The cast pedestal of a bench-top robot is open underneath. This part closes it and carries two cable-plug clips inside.

Positions are from the middle of the recess, seen from above, x to the right and y forward.

- The pedestal has a recess of 145 x 195 mm (x, y), corner radius 10.5 mm, 6 mm deep from the bench. Four M4 threads lie at x ±66.5, y ±55.
- Pan heads 3.1 mm high must stay clear of the bench.
- Each clip is held from above by two M3 x 5 screws through its 2 mm base: one clip at x −45.2 and −8.8, the other at x 11.3 and 42.7, all at y −2. Loose nuts are not wanted.
- Fitters press the plugs in by hand.
- It must conduct to the pedestal's bare metal.
- 400 a year.

The plate has to close an opening, hold four small screws without nuts and conduct. Zinc-plated DC01 steel, laser cut, does all three without a bend.

- **Outline:** 144 x 194 mm with 10 mm corners leaves 0.5 mm a side in the recess.
- **Thickness:** 2 mm. An M3 thread of 0.5 mm pitch gets four turns in it, enough for a clip. Plate and screw head together take 2 + 3.1 = 5.1 mm of the 6 mm recess, so 0.9 mm stays free over the bench.
- **Holes:** four of 4.5 mm for the M4 screws, which leaves play for the casting's drilled threads. The four M3 holes are tapped right through after cutting.

CAD program (build123d, mm):

```python
"""Bottom plate, drawn upside down: z = 0 is its upper face, inside the pedestal, and +y points backward."""

import math
from dataclasses import dataclass
from types import SimpleNamespace
from build123d import *

DRAFT = 1  # degrees; the default of lean(), not used on this plate
PITCH = {2.5: 0.45, 3: 0.5, 4: 0.7, 5: 0.8, 6: 1, 8: 1.25}
CLEAR = {3: 3.4, 4: 4.5, 5: 5.5, 6: 6.6, 8: 9}
BOTTOM_PLATE = (144, 194)
BOTTOM_PLATE_T = 2
MOTOR_PLUG, TOOL_PLUG = (27, 44, 12), (22, 30, 8)  # in-line pairs, mated: width, length, height. Neither fits the other
MOTOR_PLUG_SPOT, TOOL_PLUG_SPOT = (-27, -2), (27, -2)  # on the bottom plate
PLUG_CLIP = SimpleNamespace(length=12, base=2, wall=1.2, barb=0.5, ear=7)


def lean(height, angle=DRAFT):
    return height * math.tan(math.radians(angle))


def corners(width, height, x=0, y=0):
    return [(x + i * width / 2, y + k * height / 2) for i, k in ((1, 1), (-1, 1), (-1, -1), (1, -1))]


def down(z):
    """A face that looks down; its y runs against the piece's."""
    return Plane((0, 0, z), x_dir=(1, 0, 0), z_dir=(0, 0, -1))


def plate(width, height, r=0, x=0, y=0):
    with BuildSketch() as sketch, Locations((x, y)):
        RectangleRounded(width, height, r) if r else Rectangle(width, height)
    return sketch.sketch


def polygon(points, r=0):
    area = sum(a[0] * b[1] - b[0] * a[1] for a, b in zip(points, points[1:] + points[:1]))
    with BuildSketch() as sketch:
        Polygon(*(points if area > 0 else points[::-1]), align=None)
        if r:
            fillet(sketch.vertices(), r)
    return sketch.sketch


def raise_(sketch, z0, z1, mode=Mode.ADD, on=Plane.XY):
    """Extrudes a sketch from z0 to z1 of a plane."""
    extrude(on.offset(z0).location * sketch, z1 - z0, dir=on.z_dir, mode=mode)


def spin(points, mode=Mode.ADD, x=0):
    """Revolves a half section (r, z) about an upright axis."""
    revolve(Pos(x, 0, 0) * Plane.XZ.location * polygon(points), Axis((x, 0, 0), (0, 0, 1)), mode=mode)


@dataclass
class Holes:
    """Like holes in one face, whose z points out of the metal. Threads are drawn at their major diameter."""

    face: Plane
    spots: list
    d: float
    depth: float
    blind: bool = False
    pitch: float = 0
    reamed: bool = False
    counterbore: tuple = ()  # diameter, depth
    countersink: float = 0
    point: float = 140  # of the drill

    @property
    def drill_d(self):
        return round(self.d - (self.pitch or 0.2 * self.reamed), 1)

    @property
    def drill_depth(self):
        """To the end of the full diameter."""
        return self.depth + self.blind * (round(2 * self.pitch, 1) or self.reamed)

    def places(self, lift=0):
        return [self.face.location * Pos(x, y, lift) for x, y in self.spots]

    def threads(self):
        return [{"male": False, "d": self.d, "pitch": self.pitch, "from": p.position, "to": (p * Pos(0, 0, -self.depth)).position} for p in self.places()]

    def shape(self):
        r, core = self.d / 2, self.drill_d / 2
        line = [(r, 0)]
        if self.counterbore:
            line = [(self.counterbore[0] / 2, 0), (self.counterbore[0] / 2, -self.counterbore[1]), (r, -self.counterbore[1])]
        if self.countersink:
            line = [(self.countersink / 2, 0), (r, r - self.countersink / 2)]
        line += [(r, -self.depth)]
        if self.blind and core < r:
            line += [(core, -self.depth), (core, -self.drill_depth)]
        with BuildPart() as hole:
            spin([(0, 0), *line, (0, -self.drill_depth - self.blind * lean(core, 90 - self.point / 2))])
        return hole.part


def tapped(face, spots, size, depth, blind=True, pitch=0):
    return Holes(face, spots, size, depth, blind, pitch or PITCH[size])


def drill(*groups):
    for holes in groups:
        shape = holes.shape()
        with Locations(*holes.places()):
            add(shape, mode=Mode.SUBTRACT)


BOTTOM_SCREWS = corners(133, 110)


def pierced(outline, spots, d):
    with BuildSketch() as sketch:
        add(outline)
        with Locations(*spots):
            Circle(d / 2, mode=Mode.SUBTRACT)
    return sketch.sketch


def flat_piece(blank, t, *holes):
    with BuildPart() as piece:
        raise_(blank, 0, t)
        drill(*holes)
    return piece.part


def bottom_plate_blank():
    return pierced(plate(*BOTTOM_PLATE, 10), BOTTOM_SCREWS, CLEAR[4])


def clip_screws(plug, at=Location()):
    reach = plug[0] / 2 + PLUG_CLIP.wall + PLUG_CLIP.ear / 2
    return [tuple((at * Pos(side * reach, 0)).position)[:2] for side in (1, -1)]


PLUG_THREADS = tapped(down(0), clip_screws(MOTOR_PLUG, Pos(*MOTOR_PLUG_SPOT)) + clip_screws(TOOL_PLUG, Pos(*TOOL_PLUG_SPOT)), 3, BOTTOM_PLATE_T, False)

result = flat_piece(bottom_plate_blank(), BOTTOM_PLATE_T, PLUG_THREADS)
```
